A ceramic plate in a power module carries live copper on its top face. Its underside has to be soldered to an earthed copper base, and solder doesn't wet ceramic. This part makes the underside solderable.

- Ceramic: alumina, 59 × 15 × 0.63 mm. The part is joined to its underside, centred; 50,000 are needed a year.
- Top face: copper pieces 0.3 mm thick, within a centred 57 × 13 mm. The plate must not curl when heated or cooled.
- Base below: copper, joined through 0.1 mm of soft solder.
- Heat passing through: 110 W at each of two 12 mm squares.
- Insulation: 2500 V AC between top copper and base, with at least 2 mm of surface round the ceramic's edge.

Curling settles the thickness. The top carries 0.3 mm of copper, so I put 0.3 mm underneath, and the two faces pull nearly alike.

Oxygen-free copper can be bonded straight to alumina in a furnace, with no filler layer in the heat's way. The outline is a 57 × 13 mm rectangle, which matches the copper above and stays 1 mm inside the ceramic all round. The path from top copper to back copper is then 1 + 0.63 + 1 = 2.6 mm.

The foil is blanked, with corners rounded to 0.4 mm. It is laid with its burr away from the ceramic, so that the bonded face lies flat. It has no holes or slots, as heat should pass everywhere.

CAD program (CadQuery, mm):

```python
"""Back foil. The origin is the module's middle, 1 mm toward +x from the ceramic's centre; z = 0 is the soldered face, and the ceramic lies on top."""

import cadquery as cq

CERAMIC_X = (-30.5, 28.5)
CERAMIC_W = 15
FOIL_T, FOIL_R, MARGIN = 0.3, 0.4, 1
FOIL_X, FOIL_Y = (CERAMIC_X[0] + MARGIN, CERAMIC_X[1] - MARGIN), CERAMIC_W / 2 - MARGIN

foil = (
    cq.Workplane("XY")
    .center(sum(FOIL_X) / 2, 0)
    .rect(FOIL_X[1] - FOIL_X[0], 2 * FOIL_Y)
    .extrude(FOIL_T)
    .edges("|Z")
    .fillet(FOIL_R)
)

result = foil
```
